A drive tray's handle turns on this part, which passes upright through the tray's front. From the top down it meets 0.12 mm of spring strip, two steel sheets of 0.8 mm, a 21.5 mm space, two more 0.8 mm sheets and 0.12 mm of strip; their holes will be made to suit. In the space turn the handle's two cast hubs, each 5.1 mm high and almost touching the sheets, with a coil spring between them that needs a core of 3 mm at most. Each hub pushes sideways with up to 150 N when a tray jams. The server bay leaves 1.1 mm free above and below the stack. The part goes in from above as the last step, must never come out, and must not pinch the handle. One per tray makes 200,000 a year.

It must be locked from outside without squeezing the hinge, so the pin is stepped. The 2.5 mm shank ends in a shoulder that stands on the lower sheets. Only the 2 mm tail passes through them, and spreading it clamps just those 1.7 mm.

The tail's end is hollow, 1.3 mm inside, so it rolls over with little force to 3.2 mm across and 0.35 mm high. The 0.8 mm head above also fits the 1.1 mm left by the bay.

Cold heading suits this shape and number, in soft C10C steel that can be spread.

In the tail, 150 N gives 48 MPa of shear. The shank is the weaker place: if a hub's push acts at its mid-height, 3 mm from the middle of the nearest sheet, bending is 450 / (π x 2.5³ / 32) = 293 MPa. That is near yield for soft wire, so the jam load needs a proof test.

CAD program (OpenSCAD, mm):

```openscad
// Hinge pin, drawn as set. It goes in with a straight tail, 2 mm across, whose hollow end is then rolled over.

$fn = 96;

CHANNEL_H = 12.35;
SHEET = 0.8;
FOIL = 0.12;
PIN_D = 2.5;
PIN_TAIL = 2;
PIN_BORE = 1.3;
PIN_HEAD_D = 4.7;
PIN_HEAD_H = 0.8;
PIN_SET_D = 3.2;
PIN_SET_H = 0.35;

PIN_GRIP = 2 * (CHANNEL_H + FOIL);
PIN_SHOULDER = PIN_GRIP - FOIL - 2 * SHEET;

end = -PIN_GRIP - PIN_SET_H;

// Points of a clockwise quarter circle that starts at angle a
function quarter(c, r, a, n = $fn / 4) =
    [for (i = [0 : n]) c + r * [cos(a - 90 * i / n), sin(a - 90 * i / n)]];

rotate_extrude()
    polygon(concat(
        [
            [0, PIN_HEAD_H],
            [PIN_HEAD_D / 2 - 0.4, PIN_HEAD_H],
            [PIN_HEAD_D / 2, PIN_HEAD_H - 0.3],
            [PIN_HEAD_D / 2, 0],
            [PIN_D / 2, 0],
            [PIN_D / 2, -PIN_SHOULDER],
            [PIN_TAIL / 2, -PIN_SHOULDER],
            [PIN_TAIL / 2, -PIN_GRIP],
            [PIN_SET_D / 2, -PIN_GRIP]
        ],
        quarter([PIN_SET_D / 2 - 0.2, end + 0.2], 0.2, 0),
        quarter([PIN_BORE / 2 + 0.3, end + 0.3], 0.3, -90),
        [
            [PIN_BORE / 2, 0.2 - PIN_GRIP],
            [0, 0.4 - PIN_GRIP]
        ]
    ));
```
